At each end of a robot's cable conduit, the bundle of leads has to be held fast, so that the twist and tugs of the moving arm never reach a plug. We need a small holder for this, two per robot, 1,200 a year.

Take the bundle's axis as z. The bundle is 23.2 mm across. A post, 7 mm across with an M4 thread, ends at z = 0, 25 mm from the axis; the holder hangs under it. On one of the two, a second such post carries on from the holder's other side. A nylon cable tie, 4.8 mm wide, goes round bundle and holder and must not slide off either way.

One of the two drops into place through a 37 x 84 mm window centred on the bundle, with the post along the long side. The other goes in through a window 44 mm wide, whose edge on the post's side is 31 mm from the bundle's axis. The air around it is clean and dry.

The holder needs a face along the bundle and a foot under the post, so it is an angle: 2 mm DC01 sheet, laser-cut, bent once, tumbled so that no edge cuts a lead, and zinc plated.

The tongue's face stands 11.6 mm from the axis, exactly the bundle's radius, so the tie pulls the leads against it without bending them aside. It reaches 16 mm down. At z = -10 it narrows from 12 to 8 mm over a height of 6 mm. The 4.8 mm tie lies in this waist, and the shoulders above and below keep it there.

The foot has a 4.5 mm hole at 25 mm and ends at 30.5 mm. That is well inside the first window's 42 mm half length, but only 0.5 mm short of the second window's edge, so the foot must not be made longer. The bend has an inside radius of 2 mm.

The part in build123d (millimetres):

```python
"""Tie bracket."""

import functools
import math
from build123d import *

LEAD_IN = 0.5
CLEARANCE = {3: 3.4, 4: 4.5, 5: 5.5, 6: 6.6, 8: 9}
SHEET = 2  # panels, covers and brackets
BUNDLE_R = 11.6
TIE_POST = 25
TIE_BRACKET, TIE_WAIST, TIE_Z = (12, 30.5, 16), (8, 6), -10  # width, reach and depth; the waist's width and length
BEND_R = 2


def eased(points):
    """A profile in which (r, z, c) is a corner with a chamfer c."""
    out = []
    for before, here, after in zip(points[-1:] + points[:-1], points, points[1:] + points[:1]):
        for other in (before, after) if len(here) > 2 else ():
            share = here[2] / math.dist(here[:2], other[:2])
            out.append((here[0] + (other[0] - here[0]) * share, here[1] + (other[1] - here[1]) * share))
        out += [here] if len(here) == 2 else []
    return out


def turned(points):
    with BuildPart() as part:
        with BuildSketch(Plane.XZ):
            Polygon(*eased(points), align=None)
        revolve(axis=Axis.Z)
    return part.part


@functools.cache
def bored(d, depth, lead=0):
    """A plain hole, with a lead-in if something is fitted into it."""
    return turned([(0, 0), (d / 2 + lead, 0), *([(d / 2, -lead)] if lead else []), (d / 2, -depth), (0, -depth)])


@functools.cache
def make_tie_bracket():
    """Its foot hangs under z = 0, and its tongue lies along the harness, which runs down the z axis."""
    (width, reach, depth), back = TIE_BRACKET, BUNDLE_R + SHEET
    with BuildPart() as bracket:
        with BuildSketch(Plane.XZ) as section:
            Polygon((BUNDLE_R, 0), (BUNDLE_R, -depth), (back, -depth), (back, -SHEET), (reach, -SHEET), (reach, 0), align=None)
            for corner, radius in (((BUNDLE_R, 0, 0), BEND_R + SHEET), ((back, -SHEET, 0), BEND_R)):
                fillet(section.vertices().sort_by_distance(corner)[0], radius)
        extrude(amount=width / 2, both=True)
        with BuildSketch(Plane.YZ):
            with Locations((-width / 2, TIE_Z), (width / 2, TIE_Z)):
                RectangleRounded(width - TIE_WAIST[0], TIE_WAIST[1], LEAD_IN)
        extrude(amount=reach, mode=Mode.SUBTRACT)
        with Locations((TIE_POST, 0, 0)):
            add(bored(CLEARANCE[4], SHEET), mode=Mode.SUBTRACT)
    return bracket.part


result = make_tie_bracket()
```
